- The middle layer of a servo case: it surrounds the motor, carries off its heat and is clamped between two other layers.
- Bay opening 41 x 21 mm; neighbouring layers 40.5 x 20.5.
- Datum: lower seam and case centre, X toward the lead. Upper seam at Z 12.3.
- Both neighbours have a tongue 39.1 x 19.1, 0.9 long. The lower one is left out from X -1.3 to 15.7, for the board, and over the middle 11.2 mm of the +X side, at the lead.
- Motor: 17.0 mm can at X -10, passing right through; 2.4 W at rated load.
- Circuit board 16.8 x 19 x 1, centred at X 7.2, from Z 0 to 1.0, with parts and a sensor above it.
- Four 2 mm screws pass at (±17.75, ±7.75).
- A rubber lead grommet crosses the +X wall. Its neck is 6 wide and is to be squeezed to 2.7 high, centred at Z -1.0.
- Dry use, 30,000 a year.

Heat decides the material: aluminium spreads the motor's 2.4 W round the whole side of the case. The section is the same over most of the height, so I extrude it with two chambers and saw it to 12.3 mm.

One chamber is a round seat, milled to 17.1 mm so that only 0.05 mm of air lies between can and metal. It includes channels for two screws. The other chamber, with 1.2 mm outer walls, holds the board and sensor. A 1.15 mm web divides them.

Each end is milled with a rebate 1.15 mm deep, leaving a 0.6 mm rim round the neighbour's tongue. The lower one also holds the 1 mm board, with 0.15 mm to spare.

At the lead the wall thickens to 1.5 mm and the rebate stops short, so the grommet is gripped by full metal. The notch is 6 mm wide and 0.35 mm deep, the shell's share of the 2.7 mm opening.

CAD program (build123d, mm):

```python
"""Middle shell."""

from build123d import *

LENGTH = 40.5
WIDTH = 20.5
CORNER_R = 0.8
SHELL_Z = 5.5
DECK_Z = 17.8
WALL = 1.2
SEAM_WALL = 1.5
MOTOR_X = -10.0
CASE_SCREW_X = 17.75
CASE_SCREW_Y = 7.75
CASE_SCREWS = [(sx * CASE_SCREW_X, sy * CASE_SCREW_Y) for sx in (1, -1) for sy in (1, -1)]
RIM = 0.6
REBATE = 1.15
REBATE_R = 1.3
MOTOR_SEAT_D, WEB = 17.1, 1.15  # milled close to the motor's can, to take its heat
JAW_W = 8.4  # of the shell's full wall round the grommet
LEAD_Z = 4.5
NECK_W = 6.0
NECK_H = 3.0
GRIP_H = NECK_H - 0.3  # the case's notch squeezes the neck's rubber from 0.85 to 0.6 a side, onto the wires


def level(z):
    return Plane.XY.offset(z)


def shell_section(stock=0):
    """The extruded section: a seat for the motor, with two screw channels, a room for board and sensor, and a thicker wall for the grommet."""
    seat_r, inside = MOTOR_SEAT_D / 2, (LENGTH - 2 * WALL, WIDTH - 2 * WALL)
    with BuildSketch() as board_room:
        with Locations((inside[0] / 2, 0)):
            Rectangle(inside[0] / 2 - MOTOR_X - 6, inside[1], align=(Align.MAX, Align.CENTER))
        with Locations((MOTOR_X, 0)):
            Circle(seat_r + WEB, mode=Mode.SUBTRACT)
        fillet(board_room.vertices(), 0.5)
    with BuildSketch() as motor_room:
        with Locations((MOTOR_X, 0)):
            Circle(seat_r - stock)
        with Locations((-inside[0] / 2, 0)):
            Rectangle(2, 2 * CASE_SCREW_Y, align=(Align.MIN, Align.CENTER))
            Rectangle(4, 10, align=(Align.MIN, Align.CENTER))
        with Locations(*CASE_SCREWS[2:]):
            Circle(inside[0] / 2 - CASE_SCREW_X)
    with BuildSketch() as section:
        RectangleRounded(LENGTH, WIDTH, CORNER_R)
        add([board_room.sketch, motor_room.sketch], mode=Mode.SUBTRACT)
        with Locations((LENGTH / 2 - (WALL + SEAM_WALL) / 2, 0)):
            Trapezoid(JAW_W, SEAM_WALL - WALL, 45, rotation=90)
    return section.sketch


height, section = DECK_Z - SHELL_Z, shell_section()
with BuildPart() as shell:
    extrude(section, amount=height)
    # a rebate in each end takes the tongue of its neighbour; the lower one leaves the full wall round the grommet's notch
    with BuildSketch(level(height - REBATE)):
        RectangleRounded(LENGTH - 2 * RIM, WIDTH - 2 * RIM, REBATE_R)
    extrude(amount=REBATE, mode=Mode.SUBTRACT)
    with BuildSketch() as rebate:
        Rectangle(LENGTH - 2 * RIM, WIDTH - 2 * RIM)
        with Locations((LENGTH / 2, 0)):
            Rectangle(2 * (RIM + 3), JAW_W, mode=Mode.SUBTRACT)
        fillet(rebate.vertices(), REBATE_R)
    extrude(amount=REBATE, mode=Mode.SUBTRACT)
    with Locations((LENGTH / 2, 0, LEAD_Z - SHELL_Z)):
        Box(2 * SEAM_WALL + 1, NECK_W, GRIP_H, mode=Mode.SUBTRACT)

result = shell.part
```
